Inside a wind turbine's generator, a wall must carry the shaft's rear bearing and keep slip-ring dust away from the winding.

Zero is its rear face, which rests on a spigot. The aluminium housing round it has a 144 mm bore up to a step at 8 mm, where the bore drops to 141. The 6204 bearing (47 mm outside) lies from 7 to 21 mm and must be free to slide, pushed by a wave washer 40 to 46.5 mm across and 2 mm high. The shaft ends at 6 mm.

The winding's end starts at 7 mm and fills 106 to 128 mm across. Three leads pass through grommets for a 10 mm hole in a 4 mm wall, at radius 58.5 and 70°, 90° and 110°. An M5 screw at radius 41, 0°, holds their clip on the rear face. On the axis, an assembly quill passes through a 20 mm hole, which a push-in blind grommet for a 4 mm wall then shuts against the dust.

Radial load: 0.9 kN. Case temperature reaches 85 °C. We build 1,500 a year.

The wall has to stay tight in a warm aluminium housing, so it is aluminium too and grows with it. It is gravity die cast in A356 and turned from both sides.

The rim is 144.09 mm across and 8 mm wide. It is shrunk into the 144 mm bore and trapped between step and spigot. The web is 4 mm, as the grommets need, which leaves 3 mm to the winding.

The bearing sits in a boss 58 mm across that reaches forward inside the winding's end. Its seat is 47.02 mm, so the outer ring can slide. The seat's floor is at 5 mm, which leaves exactly the washer's 2 mm behind the bearing. A 35 mm recess in that floor clears the shaft's end by 2 mm. The 0.9 kN presses on 47 × 14 mm, only 1.4 MPa.

A pad thickens the web to 9 mm for the M5 thread. The lead and quill holes go straight through.

CAD program (CadQuery, mm):

```python
"""Rear shield."""

import math
import cadquery as cq

SHRINK = 0.09
SLIDE = 0.02
DEBURR = 0.3
LEAD_IN = 1
DRAFT, CAST_R, CAST_ROOT_R, CAST_EDGE_R = 1, 2, 3, 1.5
REAR_BEARING = (20, 47, 14)
HOUSING_X = 64
SEAT_D = 144
SPIGOT_L = 8
LEAD_R, LEAD_ANGLES = 58.5, (70, 90, 110)
SHIELD_X, SHIELD_T, SHIELD_RIM = HOUSING_X + SPIGOT_L, 4, 8
REAR_BEARING_X = 79
WAVE_L = 2
GROMMET_HOLE = 10
QUILL_HOLE = 20  # a jig's quill passes the shield and holds the magnet rotor between centres on its way in and out
SHIELD_FLOOR, SHIELD_L = REAR_BEARING_X - WAVE_L - SHIELD_X, REAR_BEARING_X + REAR_BEARING[2] + LEAD_IN - SHIELD_X
SHIELD_RECESS, SHIELD_RIM_W, SHIELD_BOSS_D, SHIELD_LEAN = 35, 5, 58, 0.5
CLIP_PAD_R, CLIP_PAD_D, CLIP_PAD_T, CLIP_THREAD = 41, 11, 9, 5


def round_edge(radius):
    """A filter for the circular edges of a radius."""
    return lambda edge: edge.geomType() == "CIRCLE" and abs(edge.radius() - radius) < 1e-3


def polar(radius, angle):
    return radius * math.cos(math.radians(angle)), radius * math.sin(math.radians(angle))


rim, seat, boss = (SEAT_D + SHRINK) / 2, (REAR_BEARING[1] + SLIDE) / 2, SHIELD_BOSS_D / 2
land = rim - SHIELD_RIM_W
shield = (
    cq.Workplane("XZ")
    .polyline([
        (0, 0), (rim, 0), (rim, SHIELD_RIM - LEAD_IN), (rim - DEBURR, SHIELD_RIM), (land, SHIELD_RIM), (land - SHIELD_LEAN, SHIELD_T),
        (boss + 2 * SHIELD_LEAN, SHIELD_T), (boss, SHIELD_L), (seat + LEAD_IN, SHIELD_L), (seat, SHIELD_L - LEAD_IN),
        (seat, SHIELD_FLOOR), (SHIELD_RECESS / 2 + 1, SHIELD_FLOOR), (SHIELD_RECESS / 2, SHIELD_T), (0, SHIELD_T),
    ])
    .close()
    .revolve(360, (0, 0, 0), (0, 1, 0))
    .edges().filter(round_edge(land - SHIELD_LEAN)).fillet(CAST_R)
    .edges().filter(round_edge(boss + 2 * SHIELD_LEAN)).fillet(CAST_ROOT_R)
    .edges().filter(round_edge(boss)).fillet(CAST_EDGE_R)
)
clip_pad = (
    cq.Workplane("XY", origin=(CLIP_PAD_R, 0, SHIELD_T))
    .circle(CLIP_PAD_D / 2)
    .extrude(CLIP_PAD_T - SHIELD_T, taper=3 * DRAFT)
)
shield = shield.union(clip_pad).edges().filter(round_edge(CLIP_PAD_D / 2)).fillet(CAST_EDGE_R)

result = (
    shield.copyWorkplane(cq.Workplane("XY", origin=(0, 0, SHIELD_L)))
    .pushPoints([(CLIP_PAD_R, 0)]).hole(CLIP_THREAD)
    .pushPoints([(0, 0)]).hole(QUILL_HOLE)
    .pushPoints([polar(LEAD_R, angle) for angle in LEAD_ANGLES]).hole(GROMMET_HOLE)
)
```
